This front half of a water vessel surrounds two stacked 120 mm fans in an aquarium chiller; sea water at up to 0.48 bar passes a cooling coil inside, and 4,000 are needed a year. From the fans' common centre, in the plane of the port axes, G1 hose ports end 223.5 mm up, 35.5 mm either side (inlet left), and G1 option ports 175 mm up, 87.5 mm either side; 5 mm coil tails leave forwards 125 mm up, 102.5 mm either side, through M14 x 1.5 nuts with 4.6 x 2 mm O-rings. Coils 35 mm across stand 87.5 mm either side and join 140 mm down, a lid closes the back at 19 mm, a 6 mm probe, 20 mm long and 45 mm with the sleeve of its lead, enters 139 mm up and 55 mm left, the fan panel hangs at that height, 25 mm either side, and the cover seals round the hose ports 187 mm up, on 2 mm gaskets. Valves in the hose ports and plugs in the option ports seal in 25 mm bores with 20.5 x 2.5 mm O-rings.

Polypropylene stands sea water and can be welded to a lid of the same plastic. Four ports, two glands and a probe pocket in one piece suit injection moulding at 4,000 a year.

The vessel is a frame. Its 132 x 252 mm window leaves 6 mm round the fans for lagging. A wall in the top channel, between the hose ports, sends the water down one column, across the bottom and up the other. A 3 mm high notch in this wall lets trapped air through.

The side walls are 3.0 mm thick at the weld face and span 52 mm once the lid is on: 0.048 x 52² / (2 x 3.0²) = 7 MPa. The life of the weld is to be tested.

Each gland has an 8.2 mm seat. Round a 5 mm tube that leaves 1.6 mm for the 2 mm O-ring, a 20% squeeze, or about 17% once stretching has thinned the cord. On its tube the ring is about 8.9 mm across, 0.7 mm more than the seat, and a sharp mouth could cut it as the nut pushes it in. The mouth therefore has a 0.5 mm x 45° chamfer, 9.2 mm across. The probe's pocket is blind, so it needs no seal, and it lies in the incoming water. Ribs along the columns cradle the coil.

The model, in build123d:

```python
"""Vessel. X is to the right, Y to the rear and Z up; the fans' common centre, in the plane of the port axes, lies at (0, 163, 180)."""

import math
from build123d import *

SIDES = (-1, 1)
UP = (Align.CENTER, Align.CENTER, Align.MIN)
WALL, DRAFT = 3, 1
PILOT = 3.3
PILOT_L = 15
BOSS_D = 8.5
WELL_Z = 370
PORT_X, PORT_Y, PORT_Z = 35.5, 163, 403.5
G1 = 33.25
NECK_BORE = 25
VESSEL_W, VESSEL_LOW, VESSEL_TOP, VESSEL_WALL = 220, 22, 332, 3.5
VESSEL_FRONT = 129
WELD_Y = 182
COLUMN_X = 87.5
SPARE_Z = 355
FOAM_FRONT = 122
FAN = 120
FANS_Z = 180
COIL_D = 5
COIL_R = 15
COIL_PITCH = 20
COIL_TURNS = 13.25
COIL_Z = 40
GLAND_X, GLAND_Y, GLAND_Z, GLAND_D = COLUMN_X + COIL_R, 116, COIL_Z + COIL_PITCH * COIL_TURNS, 14
HEADER_Z = 319
HANGER_X = 25
PROBE_X = -55
PROBE_L = 45
PROBE_DEPTH = PROBE_L + FOAM_FRONT - VESSEL_FRONT
COLLAR_D = 44
COLLAR_Z = WELL_Z - WALL - 1.6
RIB = (2.2, 230)
RIB_PITCH = 18


def upright(y):
    """The plane across the product at y: sketches are in x and z, and extrude toward the front."""
    return Plane.XZ.offset(-y)


def turned(*profile):
    with BuildPart() as body:
        with BuildSketch(Plane.XZ):
            Polygon(*profile, align=None)
        revolve(axis=Axis.Z)
    return body.part


def post(d, height, draft=DRAFT):
    return turned((0, 0), (d / 2, 0), (d / 2 - abs(height) * math.tan(math.radians(draft)), height), (0, height))


def probe_well():
    return post(6.2, PROBE_DEPTH, -0.6)


def vessel_outline(grow):
    with BuildSketch() as outline:
        with Locations((0, (VESSEL_LOW + VESSEL_TOP) / 2)):
            RectangleRounded(VESSEL_W + 2 * grow, VESSEL_TOP - VESSEL_LOW + 2 * grow, 5.5 + grow)
        with Locations((0, FANS_Z)):
            RectangleRounded(FAN + 12 - 2 * grow, 2 * FAN + 12 - 2 * grow, 8 - grow, mode=Mode.SUBTRACT)
    return outline.sketch


def water_room(y, depth, inset=0):
    """The way of the water round the frame, parted between the two necks; from y forward."""
    with BuildPart() as room:
        with BuildSketch(upright(y)):
            add(vessel_outline(0.3 - VESSEL_WALL - inset))
            with Locations((0, HEADER_Z)):
                Rectangle(2.6 + 2 * inset, 40, mode=Mode.SUBTRACT)
        extrude(amount=depth, taper=0.6)
    return room.part


def neck(top):
    """A port with a G1 thread, from the middle of the vessel's top wall."""
    low = VESSEL_TOP - 2
    return turned((0, low), (15.3, low), (15.3, top - 37 if top > WELL_Z else low + 3), (G1 / 2, max(top - 35, low + 6)), (G1 / 2, top), (0, top))


def neck_bores():
    with BuildPart() as bores:
        for x, top in ((PORT_X, PORT_Z), (COLUMN_X, SPARE_Z)):
            with Locations(*[(s * x, PORT_Y, top) for s in SIDES]):
                add(post(NECK_BORE + 0.1, VESSEL_TOP - 6 - top, 0.55))
                add(post(NECK_BORE + 1.2, -2, 20))  # lead-in for the O-ring
    return bores.part


def coil_ribs(wall_y):
    """Two ribs along each column; those of vessel and lid together cradle nearly every turn of the coil."""
    with BuildPart() as ribs:
        with BuildSketch(upright(wall_y)), Locations(*[(s * COLUMN_X, FANS_Z) for s in SIDES]), GridLocations(RIB_PITCH, 1, 2, 1):
            Rectangle(*RIB)
        extrude(amount=wall_y - PORT_Y, taper=0.6)
        with Locations(*[(s * COLUMN_X, PORT_Y) for s in SIDES]):
            Cylinder(COIL_R + COIL_D / 2 + 0.05, VESSEL_TOP, align=UP, mode=Mode.SUBTRACT)
    return ribs.part


front = upright(VESSEL_FRONT)
with BuildPart() as vessel:
    for y in (VESSEL_FRONT, WELD_Y):
        with BuildSketch(upright(PORT_Y)):
            add(vessel_outline(0))
        extrude(amount=PORT_Y - y, taper=0.6)
    add(water_room(WELD_Y, WELD_Y - VESSEL_FRONT - VESSEL_WALL), mode=Mode.SUBTRACT)
    add(coil_ribs(VESSEL_FRONT + VESSEL_WALL))
    with BuildSketch(upright(WELD_Y)), Locations((0, VESSEL_TOP - VESSEL_WALL - 2)):  # bleeds air from the inlet side to the outlet
        Rectangle(6, 3)
    extrude(amount=6, taper=DRAFT, mode=Mode.SUBTRACT)
    for x, top in ((PORT_X, PORT_Z), (COLUMN_X, SPARE_Z)):
        with Locations(*[(s * x, PORT_Y) for s in SIDES]):
            add(neck(top))
    with Locations(*[(s * PORT_X, PORT_Y, COLLAR_Z) for s in SIDES]):  # collars, on whose gaskets the cover's well is sealed
        add(turned((0, -3.2), (COLLAR_D / 2, -2.6), (COLLAR_D / 2, 0), (0, 0)))
    add(neck_bores(), mode=Mode.SUBTRACT)
    with Locations(*[upright(GLAND_Y) * Pos(s * GLAND_X, GLAND_Z) for s in SIDES]):  # glands, M14 x 1.5
        add(post(GLAND_D, GLAND_Y - VESSEL_FRONT, 0))
        add(post(COIL_D + 0.6, GLAND_Y - VESSEL_FRONT - VESSEL_WALL, 0.55), mode=Mode.SUBTRACT)
        add(post(COIL_D + 3.2, -2.6, 0), mode=Mode.SUBTRACT)
        add(post(COIL_D + 4.2, -1, 45), mode=Mode.SUBTRACT)  # lead-in for the O-ring: it meets the seat 0.5 deep
    with Locations(*[front * Pos(s * HANGER_X, HEADER_Z) for s in SIDES]):
        add([post(BOSS_D, VESSEL_FRONT - FOAM_FRONT), post(BOSS_D, -11)])
    with Locations(*[upright(FOAM_FRONT) * Pos(s * HANGER_X, HEADER_Z) for s in SIDES]):
        add(post(PILOT + 0.1, -PILOT_L, 0.6), mode=Mode.SUBTRACT)
    with Locations(front * Pos(PROBE_X, HEADER_Z)):  # in the incoming water; it takes the probe and as much again of its lead
        add(post(10.5, -PROBE_DEPTH - 2, 0.6))
        add(Pos(0, 0, -PROBE_DEPTH) * probe_well(), mode=Mode.SUBTRACT)

result = vessel.part
```
